At each end of a busway section, the upper inner joint cover is bolted down to this part and earthed through it. Zero is the part's front face, the body's middle and the cover's underside; x runs back towards the section's middle, z upwards.

- Cover: two M8 bolts at x 15, y ±35, with nuts and a spanner beneath.
- Mounting: two M6 studs along x at y ±35, z −18, clamp it between a steel end block behind and the blade guards in front. Block and guards are painted.
- The guards' outer faces are at y ±53.5. A joint kit presses there, so nothing may stand out further.
- A rubber end seal begins at x 34.
- The core's plates reach up to z −39.5.
- The section is lifted in slings, never by this part.
- Indoors, inside a joint closed to IP54.
- 2,000 a year are needed.

The cover bolts are vertical and the studs horizontal, so the lug is an angle: one leg under the cover, one on the studs. It is laser-cut from 2 mm DC01 and bent once, which suits 2,000 a year without a die.

Its job is to earth the cover, so it is zinc plated. Paint would insulate the contact faces.

Zinc on the lug alone would give no sure path to earth: the block and guards that clamp it are painted, and the studs pass through its holes with 0.6 mm of play. The end block's designer is therefore asked to mask the block's flat front face for painting, 92 mm wide and from z −6 to −34, so that bare steel meets the zinc. Bare spots round the studs alone could leave the lug resting on the paint about them. The lug covers the whole of the bare face.

One piece carries both M8 bolts, so their 70 mm spacing is set by the laser and not by assembly. The holes are 8.4 mm for the cover and 6.6 mm for the studs.

The top leg is 28 mm long. That leaves 8.8 mm of steel behind each M8 hole and 6 mm of air before the end seal. The upright leg is 34 mm and stops 5.5 mm above the core's plates. The width of 107 mm ends level with the guards' faces, clear of the joint kit. The top leg's free corners are rounded to 5 mm.

The model, in OpenSCAD:

```openscad
// Earth lug. Here x runs forwards, away from the section's middle, so the brief's x 15 is -15.

$fn = 96;

BAR_T = 6;
BLADE_PITCH = 18;
CORE_T = 2;
CORE_R = 3;
GUARD_T = 2.5;
GUARD_H = 240;
GUARD_SPAN = 6 * BLADE_PITCH - BAR_T + 2 * GUARD_T;  // six equal gaps; the joint's pressure plates bear outside the guards
LUG_L = 28;
LUG_H = 34;
LUG_R = 5;
LUG_HOLE = 8.4;  // lug M8, for the inner joint covers' bolts
LUG_HOLE_X = 15;
LUG_HOLE_Y = 35;
HOLE = 6.6;
STUD_Z = 102;
eps = 0.1;

// Rectangle below and left of the origin, with its upper right corner rounded.
module rounded_corner(l, h, r) {
    hull() {
        translate([-r, -r]) circle(r);
        translate([-l, -h]) square([l - r, h]);
        translate([-l, -h]) square([l, h - r]);
    }
}

// Section of a bent sheet, with the corner of its outside at the origin.
module folded(l, h, thickness, radius) {
    difference() {
        rounded_corner(l, h, radius + thickness);
        translate([-thickness, -thickness]) rounded_corner(l, h, radius);
    }
}

// Waste outside a rounded corner at the origin.
module corner_cut(r) {
    difference() {
        translate([-eps, -eps]) square(r + eps);
        translate([r, r]) circle(r);
    }
}

module lug() {
    difference() {
        rotate([90, 0, 0])
            linear_extrude(GUARD_SPAN, center = true)
                folded(LUG_L, LUG_H, CORE_T, CORE_R);

        for (side = [0, 1])
            mirror([0, side, 0])
                translate([-LUG_L, -GUARD_SPAN / 2, -CORE_T - eps])
                    linear_extrude(CORE_T + 2 * eps)
                        corner_cut(LUG_R);

        for (y = [-LUG_HOLE_Y, LUG_HOLE_Y]) {
            translate([-LUG_HOLE_X, y, -CORE_T - eps])
                cylinder(h = CORE_T + 2 * eps, d = LUG_HOLE);
            translate([-CORE_T - eps, y, STUD_Z - GUARD_H / 2])
                rotate([0, 90, 0])
                    cylinder(h = CORE_T + 2 * eps, d = HOLE);
        }
    }
}

lug();
```
